This part ties the print carriage of a food printer to its drive belt. It stands on the rear of the carriage's upright back plate and reaches toward the belt; a flat steel jaw on top closes it.

- Datum: the plate's rear face, and the lower belt run's inner face.
- Belt: GT2 with 2 mm pitch, 10 mm wide, running level with its teeth up, toward the jaw. It is 1.38 mm thick over the teeth, and drawn without them as a band of 1 mm. Its centre is 16.5 mm behind the plate. It should be squeezed by a fifth.
- Jaw: 40 mm long, with holes for two M3x12 screws 14 mm apart, 6.5 mm behind the plate. The jaw is 3 mm thick.
- Plate: two M4x16 screws come through its 8 mm, 30 mm apart and 5.5 mm below the belt face.
- The carriage's saddle begins 11.7 mm below the belt face. The gantry is 34 mm behind the plate.
- Peak pull: 100 N either way.
- 300 a year.

Threads from two sides and a groove of exact depth call for a small milled block. In 6061 it adds little to the carriage's mass.

It measures 40 x 10 x 24 mm. The 10 mm height leaves 1.7 mm above the saddle. The 24 mm reach passes the belt and ends in a narrow lip, on which the jaw can rest at its far edge; 10 mm stay free in front of the gantry.

The belt is drawn as a toothless band of 1 mm, but the real one is 1.38 mm thick over its teeth. In a groove of 0.8 mm, a fifth less than the band, the jaw would have to squeeze it by 0.58 mm, or 42%: too much. The groove is therefore 1.1 mm deep, and squeezes the belt by 0.28 mm, a fifth. At 10.4 mm wide, it guides the belt's edges.

The two M4 holes in the foot are 10 mm deep, and the screws fill 8 mm of them. A pull of 100 N at 16.5 mm puts only 1650 / 30 = 55 N on one screw. The M3 threads go right through, between the M4 holes.

The model, in CadQuery:

```python
"""Belt clamp, drawn standing on its foot: z runs back from the plate's rear face, y up from the belt's inner face."""

import cadquery as cq


def grid(xs, ys):
    return [(x, y) for x in xs for y in ys]


def both(size, middle=0):
    return middle - size, middle + size


SEAM = 0.2  # the belt's play on each side in its groove
M3 = 3
M4 = 4
BELT_W = 10
CLAMP_L, CLAMP_W, CLAMP_H, CLAMP_BELT, CLAMP_GROOVE = 40, 10, 24, 16.5, 1.1  # the groove is a fifth shallower than the real belt, 1.38 over its teeth
CLAMP_JAW_HOLES, CLAMP_FOOT_HOLES = grid(both(7), [6.5]), grid(both(15), [-5.5])
CLAMP_THREAD = 10


def clamp_block(height, level, width, groove):
    """It stands on its foot; a belt of that width lies in the groove at that level."""
    block = cq.Workplane("XZ").box(CLAMP_L, height, CLAMP_W, centered=(True, False, False))
    belt = cq.Workplane("XZ").center(0, level).rect(CLAMP_L, width + 2 * SEAM).extrude(groove)
    jaw_holes = cq.Workplane("XZ").pushPoints(CLAMP_JAW_HOLES).circle(M3 / 2).extrude(CLAMP_W)
    foot_holes = cq.Workplane("XY").pushPoints(CLAMP_FOOT_HOLES).circle(M4 / 2).extrude(CLAMP_THREAD)
    return block.cut(belt).cut(jaw_holes).cut(foot_holes)


result = clamp_block(CLAMP_H, CLAMP_BELT, BELT_W, CLAMP_GROOVE)
```
